Lower housing of a robotic mower; 20,000 a year. Datum: ground under the rear axle's middle; x left, y to the tail, z up, in mm.
- Gearmotors, 42 across, 119 long: axes along x at z 100. Flanges sit at x ±132, four screws each on a 65 circle.
- Caster bearings, 22 × 7: at (±75, −343), undersides at z 95 and 114.
- Cutter cup, 76 across, slides upright at (0, −155). Its guide sits at z 104, four screws on a 106 circle. A 75 × 3 wiper ring between floor and guide seals the cup. The deck below rises to z 90, its four screw heads, 58 from the axis at 0°, to z 93.
- Battery, 140 × 72 × 42, from below at y 64; hatch seat at z 56, six screws at x 0 and ±66, y 15 and 113.
- Cover seal: closed rim at z 140, y −275 to 128. 14 cover screws: at x ±45, y −283.5 and 136.5; x ±128.5, y −255, −160 and −55; x ±109.5, y 63 and 114.
- Main board, 170 × 80: at (0, 78), z 118, six screws at x 0 and ±79, y 44 and 98.
- Two rubber feet, 26 across: at (±30, −328), z 100.5. With two more on the cover, they carry the floating shell. Two of its four 8 mm steel legs run through them and the floor, and shift 5 each way; 25 mm washers on the legs catch the floor when the shell is lifted.
- Tail wall: 12 socket, 20 switch, at x ±17, z 95.
- Carries 8.9 kg; wheel torque peaks at 6 N m. Rain and wet grass outside, electronics inside.

One ABS moulding joins all these seats, so below the rim only the openings need sealing. Walls are 3.5 mm with 1° draft; the bulkhead's faces have 0.5°.

The floor has two levels. The gearmotors reach down to z 79, but the cutter deck rises to 90 and its screw heads to 93. So the floor lies at 97 over the cutter and drops to 56 behind y −34, where motors and battery lie.

A bulkhead at y −275 ends the sealed room. The nose ahead of it holds no electronics, so it stays open, with six 8 mm drains. The caster seats' ribs close off its two front corners, where water would stand 15.5 mm deep, so each corner has a drain of its own, at (±92, −351).

The cover's screw bosses stand outside the wall, where their holes can't leak inward. Slides form the gearmotor collars and the tail's openings. Ribs radiate from the cutter's opening, and others stiffen the caster seats, whose small crush ribs take up the bearings' tolerance. Floor and wall meet with a 1.75 mm inside radius.

CAD program (build123d, mm):

```python
"""Tub."""

import math
from build123d import *

def pairs(*spots):
    """Each spot and its mirror image."""
    return [(side * x, *rest) for x, *rest in spots for side in ((-1, 1) if x else (1,))]


def ring(radius, count, start=0, centre=(0, 0)):
    turns = [math.radians(start + 360 * k / count) for k in range(count)]
    return [(centre[0] + radius * math.cos(t), centre[1] + radius * math.sin(t)) for t in turns]


BOSS_S = 6.5
PILOT_S = 2.3
BOSS_M = 7.5
PILOT_M = 2.8
BOSS_L = 9
PILOT_L = 3.3
PILOT_DEEP = 11.5
DRAFT = 0.8  # of ribs, deep bosses and bores
ROOT = 0.8  # the radius at the foot of ribs and bosses that carry load
FLOAT = 5
POST_FOOT = 26
POST_WALL = 2.5
POST_RING = 6
POST_GROOVE, POST_LEAD_IN = 2.1, (0.5, 1)  # the groove that pinches each foot: so wide; its lead-in: wide, deep
LEG_D = 8
LEG_HOLE = LEG_D + 2 * FLOAT + 0.4
AXLE_Z = 100
GEAR_X = 132
GEAR_D = 42
FLANGE_SCREWS = ring(32.5, 4, 45)
CASTERS = pairs((75, -343))
CASTER_BEARINGS = (95, 114)  # 608
TUB_WALL, TUB_DRAFT, TUB_RIM, TUB_FLOOR, TUB_SUMP, TUB_STEP = 3.5, 1, 140, 97, 56, -34
TUB_CORNER = TUB_WALL / 2  # the radius inside; outside it is one wall more
TUB_X, TAIL_X, TUB_NOSE, BULKHEAD, TUB_TAIL = 120, 101, -364, -275, 128
TUB_REAR = [(TUB_X, 36, 6), (TAIL_X, 52, 6), (TAIL_X, TUB_TAIL, 10), (0, TUB_TAIL, 0)]
PAN = [(0, TUB_NOSE, 0), (96, TUB_NOSE, 10), (TUB_X, -325, 10), *TUB_REAR]
NOSE_RIM = [(TUB_NOSE - 5, 122, 0), (BULKHEAD - 16, 130, 0), (BULKHEAD - 15, TUB_RIM, 0), (TUB_TAIL + 20, TUB_RIM, 0)]
EAR = 8.5  # from the wall to a cover screw
COVER_SCREWS = pairs((45, BULKHEAD - EAR, 0, 1), (TUB_X + EAR, -255, 1, 0), (TUB_X + EAR, -160, 1, 0), (TUB_X + EAR, -55, 1, 0), (TAIL_X + EAR, 63, 1, 0), (TAIL_X + EAR, 114, 1, 0), (45, TUB_TAIL + EAR, 0, -1))
FLOOR_TOP = TUB_FLOOR + TUB_WALL
DRAINS, DRAIN_D = pairs((20, BULKHEAD - 14), (100, BULKHEAD - 14), (92, TUB_NOSE + 13)), 8  # of the open nose: between the casters' ribs, outside them, and in the front corners that they close off
FRONT_POSTS = pairs((30, -328, FLOOR_TOP))
TAIL_Z = 95
SOCKET_X = 17
SOCKET_D = 12
MAIN_SWITCH_X = -17
MAIN_SWITCH_D = 20
BATTERY = (140, 72, 42)
BATTERY_Y = 64
BAY = (168, 75)
PAD_SEAT = 3.5
BAY_HOLE, BAY_HOLE_SIZE = (70, 34.5), (14, 12)  # the battery lead's plug passes through
GASKET_SEAT = 2
HATCH_Z = TUB_SUMP - GASKET_SEAT
BAY_ROOF = HATCH_Z + BATTERY[2] + 2 * PAD_SEAT
HATCH_SCREWS = [(x, BATTERY_Y + y) for x in (-66, 0, 66) for y in (-49, 49)]
CUTTER_Y = -155
CUP_R = 38
GUIDE_Z = 104
GUIDE_SCREWS = ring(53, 4, 45)
MAIN_AT = (0, 78, 118)
MAIN_HOLES = [(x, y) for x in (-79, 0, 79) for y in (-34, 20)]


def tan(degrees):
    return math.tan(math.radians(degrees))


def edges_of(line):
    """The edges of the closed line, with its corners rounded."""
    points = [Vector(p[:3]) for p in line]
    corners = []
    for before, at, after, row in zip(points[-1:] + points, points, points[1:] + points[:1], line):
        corners.append((at + (before - at).normalized() * row[3], at, at + (after - at).normalized() * row[3]))
    edges = []
    for (start, at, end), following in zip(corners, corners[1:] + corners[:1]):
        if start != end:
            edges.append(Edge.make_bezier(start, at, end))
        edges.append(Edge.make_line(end, following[0]))
    return edges


def wire(line):
    return Wire(edges_of(line))


def both(half):
    """A half line and its mirror image. An end on the centre line that isn't rounded is left out."""
    return [p for p in half if p[0] or p[3]] + [(-x, y, z, c) for x, y, z, c in half[::-1] if x]


def level(plan, z):
    """A half plan as a whole line at height z."""
    return both([(x, y, z, c) for x, y, c in plan])


def oblong(wide, long, y, z, c):
    return level([(0, y - long / 2, 0), (wide / 2, y - long / 2, c), (wide / 2, y + long / 2, c), (0, y + long / 2, 0)], z)


def inset(line, by, up=0):
    """The line moved inward in plan, by one distance or by one for each corner, and raised."""
    by = by if isinstance(by, list) else [by] * len(line)
    flat = [Vector(p[0], p[1]) for p in line]
    inward = [Vector(a.Y - b.Y, b.X - a.X).normalized() for a, b in zip(flat, flat[1:] + flat[:1])]
    moves = [(inward[k - 1] + inward[k]) * (by[k] / (1 + inward[k - 1].dot(inward[k]))) for k in range(len(line))]
    return [(x + move.X, y + move.Y, z + up, c) for (x, y, z, c), move in zip(line, moves)]


def within(line, wall):
    """The inside of a wall along the line: its corners are tighter."""
    return [(x, y, z, c and max(c - wall, 1)) for x, y, z, c in inset(line, wall)]


def drafted(line, z, draft):
    """The line carried to the level z; it narrows upward by the draft."""
    return [(x, y, z, c) for x, y, _, c in inset(line, [(z - p[2]) * tan(draft) for p in line])]


def moved(line, x=0, y=0, z=0):
    return [(p[0] + x, p[1] + y, p[2] + z, p[3]) for p in line]


def skin(*lines):
    """The solid that is ruled from line to line."""
    faces = [Face(wire(lines[0])), Face(wire(lines[-1]))]
    for low, high in zip(lines, lines[1:]):
        for a, b in zip(edges_of(low), edges_of(high)):
            corners = [a @ 0, a @ 1, b @ 1, b @ 0]
            twist = (corners[1] - corners[0]).cross(corners[3] - corners[0]).normalized().dot(corners[2] - corners[0])
            flat = a.geom_type == GeomType.LINE and abs(twist) < 1e-8
            faces.append(Face(Wire.make_polygon(corners)) if flat else Face.make_surface_from_curves(a, b))
    return Solid(Shell(faces))


def prism(line, low, high, draft=0):
    if not draft:
        return Solid.extrude(Face(wire(drafted(line, low, 0))), (0, 0, high - low))
    return skin(drafted(line, low, draft), drafted(line, high, draft))


def under(profile, drop=0, x0=-270, x1=270, floor=0):
    """All that lies under a side profile, from x0 to x1."""
    line = [(x0, y, z - drop, c) for y, z, c in profile] + [(x0, profile[-1][0], floor, 0), (x0, profile[0][0], floor, 0)]
    return Solid.extrude(Face(wire(line)), (x1 - x0, 0, 0))


def with_mirror(solid):
    return [solid, solid.mirror(Plane.YZ)]


def outline(points, plane=Plane.XZ):
    """A sketch of corners (u, v) or (u, v, c) on the plane."""
    return Face(wire([(*plane.from_local_coords(p[:2]), p[2] if len(p) > 2 else 0) for p in points]))


def peg(spot, start, end, d, draft=0, plane=Plane.XY):
    """A round from height start, where it is d across, to end; it grows on its way by the draft."""
    foot = Plane(plane.from_local_coords((spot[0], spot[1], start)), plane.x_dir, plane.z_dir * math.copysign(1, end - start))
    length = abs(end - start)
    return Solid.make_cone(d / 2, d / 2 + length * tan(draft), length, foot) if draft else Solid.make_cylinder(d / 2, length, foot)


def pegs(spots, start, end, d, draft=0, plane=Plane.XY):
    return [peg(spot, start, end, d, draft, plane) for spot in spots]


def pilot(spot, mouth, end, d, plane=Plane.XY):
    """The cored hole for a thread-forming screw; it has its size a third of the way down the thread."""
    return peg(spot, mouth, end, d + 0.12, -1, plane)


def pilots(spots, mouth, end, d, plane=Plane.XY):
    return [pilot(spot, mouth, end, d, plane) for spot in spots]


def crush_ribs(spot, d, mouth, end):
    """Eight ribs in a bearing's seat, which the bearing flattens on its way in."""
    return pegs(ring(d / 2 + 0.4, 8, 22.5, spot), mouth, end, 1, DRAFT)


def rib(a, b, root, tip, thick, draft=DRAFT):
    """A rib in plan from a to b, from the height of its root to that of its tip, where it has that thickness."""
    along = (Vector(b[:2]) - Vector(a[:2])).normalized()
    across = Vector(-along.Y, along.X)

    def at(z):
        grow = abs(z - tip) * tan(draft)
        ends = (Vector(a[0], a[1], z) - along * grow, Vector(b[0], b[1], z) + along * grow)
        return [(*(ends[k] + across * side * (thick / 2 + grow)), 0) for k, side in ((0, -1), (1, -1), (1, 1), (0, 1))]
    return skin(at(root), at(tip))


def corners(solid, hollow=True, least=30):
    """The edges at which two faces turn by so many degrees or more: the inside corners, or the outside ones."""
    sides, found = {}, []
    for face in solid.faces():
        for edge in face.edges():
            sides.setdefault(edge, []).append(face)
    for edge, faces in sides.items():
        if len(faces) == 2:
            one, other = (face.normal_at(edge @ 0.5) for face in faces)
            if one.get_angle(other) >= least and (one.cross(edge % 0.5).dot(other) > 0) == hollow:
                found.append(edge)
    return found


def blended(solid, radius, where=lambda middle: True, hollow=True, least=30):
    """The solid with those corners filleted whose middle lies where asked."""
    return solid.fillet(radius, [edge for edge in corners(solid, hollow, least) if where(edge @ 0.5)])


ORIGIN = (0, 0)
GEAR_SEATS = [Plane((side * GEAR_X, 0, AXLE_Z), (0, 0, 1), (side, 0, 0)) for side in (-1, 1)]


def pan(wall=0):
    """The tub's outside, or the room in it: a high floor over the cutter and a sump for motors and battery."""
    floor = [(TUB_NOSE - 10, TUB_FLOOR, 0), (TUB_STEP + wall, TUB_FLOOR, 3 + wall), (TUB_STEP + wall + 1, TUB_SUMP, 7 - wall), (TUB_TAIL + 10, TUB_SUMP, 0)]
    return prism(within(level(PAN, TUB_RIM), wall), TUB_SUMP - 5, TUB_RIM + wall, -TUB_DRAFT) - under(floor, -wall)


def bay(wall=0):
    box = prism(within(oblong(*BAY, BATTERY_Y, TUB_SUMP, 4), -wall), TUB_SUMP - 1, BAY_ROOF + wall, TUB_DRAFT)
    return blended(box, TUB_CORNER + wall / 2, lambda at: at.Z > TUB_FLOOR, hollow=False)


def tub_rooms():
    """The sealed room and the open nose, with a fillet wherever floor, wall, bulkhead and battery bay meet."""
    bulkhead = rib((-130, BULKHEAD + TUB_WALL / 2), (130, BULKHEAD + TUB_WALL / 2), TUB_FLOOR, TUB_RIM + TUB_WALL, TUB_WALL, 0.5)
    rooms = (pan(TUB_WALL) - [bulkhead, bay(TUB_WALL)]).solids()
    return Compound([blended(room, TUB_CORNER, lambda at: at.Z < TUB_RIM, hollow=False) for room in rooms])


def on_board(spots, at):
    return [(at[0] + x, at[1] + y) for x, y in spots]


def on_deck(spots):
    return on_board(spots, (0, CUTTER_Y))


def post_ring(p):
    """Its groove pinches the foot of a rubber post from both sides, so that the foot stays seated when the post bends."""
    middle, throat = (POST_FOOT - POST_WALL) / 2, POST_RING - POST_LEAD_IN[1]
    flank = [(0, 0), (throat * tan(DRAFT), throat), (POST_LEAD_IN[0], POST_RING)]
    groove = [(middle + side * (POST_GROOVE / 2 + out), z) for side in (1, -1) for out, z in flank[::side]]
    return peg(p, p[2] + POST_RING, p[2] - 1, POST_FOOT + 4, 1) - [Solid.revolve(outline(groove), 360, Axis.Z).moved(Location(p)), peg(p, p[2], p[2] + POST_RING, LEG_HOLE, DRAFT)]


def tail_holes(deep):
    """For the shell's socket and the main switch."""
    return [peg((x, TAIL_Z), deep - TUB_TAIL, -TUB_TAIL - 1, d + 0.3, plane=Plane.XZ) for x, d in ((SOCKET_X, SOCKET_D), (MAIN_SWITCH_X, MAIN_SWITCH_D))]


sump_top, roof_top, cutter = TUB_SUMP + TUB_WALL, BAY_ROOF + TUB_WALL, (0, CUTTER_Y)
low, high = CASTER_BEARINGS
front = COVER_SCREWS[:2]
with BuildPart() as tub:
    add(blended(pan(), TUB_CORNER + TUB_WALL, lambda at: at.Z < TUB_RIM - 1, hollow=False))
    add(under(NOSE_RIM), mode=Mode.INTERSECT)
    add([peg(ORIGIN, 0, TUB_X - GEAR_X - 2, GEAR_D + 9, 1, plane) for plane in GEAR_SEATS])  # a collar for each gearmotor
    fillet([edge for edge in corners(tub.part) if abs((edge @ 0.5).X) > TAIL_X], TUB_CORNER)
    ribs = [rib(a, b, TUB_FLOOR, FLOOR_TOP + 11, 2) for a, b in zip(ring(64, 10, 0, cutter), ring(150, 10, 0, cutter)) if b[1] < -50]
    ribs += [rib((x, y + side * 12), (x, y + side * 70), TUB_FLOOR, high + 2, 2) for x, y in CASTERS for side in (-1, 1)]
    ribs += [rib((x * 1.16, y), (x * 1.7, y), TUB_FLOOR, high + 2, 2) for x, y in CASTERS]
    add(tub_rooms() - ribs, mode=Mode.SUBTRACT)
    add(bay() - [rib((x, BATTERY_Y + y), (x * 1.3, BATTERY_Y + y), BAY_ROOF + 1, TUB_SUMP + 3, 2) for x in (-71, 71) for y in (-18, 18)], mode=Mode.SUBTRACT)
    # ears for the cover's screws, and bosses for hatch, board, guide and casters
    add(pegs(COVER_SCREWS[2:], TUB_RIM - 16, TUB_RIM, BOSS_L - 0.4, 1) + pegs(front, TUB_RIM, TUB_FLOOR + 1, BOSS_L, 1))
    ties = [((x - way * math.copysign(3, x), y + across * 3), (x - way * math.copysign(EAR + 1.5, x), y + across * (EAR + 1.5))) for x, y, way, across in COVER_SCREWS]
    add([rib(a, b, TUB_RIM, TUB_RIM - 15, 2.6) for a, b in ties[2:]] + [rib(a, b, TUB_FLOOR + 1, TUB_RIM, 2) for a, b in ties[:2]])
    add(pegs(HATCH_SCREWS, TUB_SUMP + 14, sump_top - 1, BOSS_M, 1) + pegs(on_board(MAIN_HOLES, MAIN_AT), MAIN_AT[2], roof_top - 1, BOSS_S, 1))
    add(pegs(on_deck(GUIDE_SCREWS), GUIDE_Z, FLOOR_TOP - 1, BOSS_M, 1) + pegs(on_deck(GUIDE_SCREWS), GUIDE_Z - PILOT_DEEP - 1.5, TUB_FLOOR + 1, BOSS_M, 1))
    add([peg(cutter, GUIDE_Z, FLOOR_TOP - 1, 2 * CUP_R + 10, 1)] + with_mirror(peg(CASTERS[1], high + 7, FLOOR_TOP - 1, 26.6, 1)) + pegs(CASTERS, low, TUB_FLOOR + 1, 27.3, 1))
    add([boss for plane in GEAR_SEATS for boss in pegs(FLANGE_SCREWS, 0, TUB_X - GEAR_X - 2, BOSS_L, 1, plane)])  # four bosses round each collar
    fillet(corners(tub.part, least=60), ROOT)
    add([post_ring(p) for p in FRONT_POSTS])
    for plane in GEAR_SEATS:
        add([peg(ORIGIN, 0, -20, GEAR_D + 1.4, -1, plane)] + pilots(FLANGE_SCREWS, 0, -13, PILOT_L, plane), mode=Mode.SUBTRACT)
    holes = pilots(COVER_SCREWS, TUB_RIM, TUB_RIM - 14, PILOT_L) + pegs(front, TUB_FLOOR, TUB_RIM - 16.5, 5.5, -1) + pilots(HATCH_SCREWS, TUB_SUMP, TUB_SUMP + PILOT_DEEP, PILOT_M)
    holes += pilots(on_board(MAIN_HOLES, MAIN_AT), MAIN_AT[2], roof_top - 1, PILOT_S) + pilots(on_deck(GUIDE_SCREWS), GUIDE_Z, GUIDE_Z - PILOT_DEEP + 0.5, PILOT_M)
    holes += pegs(FRONT_POSTS, TUB_FLOOR, FLOOR_TOP, LEG_HOLE) + tail_holes(TUB_WALL + 2) + [prism(moved(oblong(*BAY_HOLE_SIZE, 0, 0, 2), *BAY_HOLE), BAY_ROOF - 1, roof_top)] + pegs(DRAINS, TUB_FLOOR, FLOOR_TOP, DRAIN_D)
    holes += [peg(cutter, TUB_FLOOR, GUIDE_Z, 2 * CUP_R + 0.6), peg(cutter, FLOOR_TOP, GUIDE_Z, 2 * CUP_R + 5)]  # gland of the wiper ring
    seat_608 = [(0, low), (11.4, low), (11.1, low + 0.6), (11.05, low + 7), (9.6, low + 7), (9.8, high), (11.05, high), (11.1, high + 6.4), (11.4, high + 7), (0, high + 7)]
    add(holes + [Solid.revolve(outline(seat_608), 360, Axis.Z).moved(Location(p)) for p in CASTERS], mode=Mode.SUBTRACT)
    add([one for p in CASTERS for one in crush_ribs(p, 22, low + 0.8, low + 7.5) + crush_ribs(p, 22, high + 6.2, high - 0.5)])

result = tub.part
```
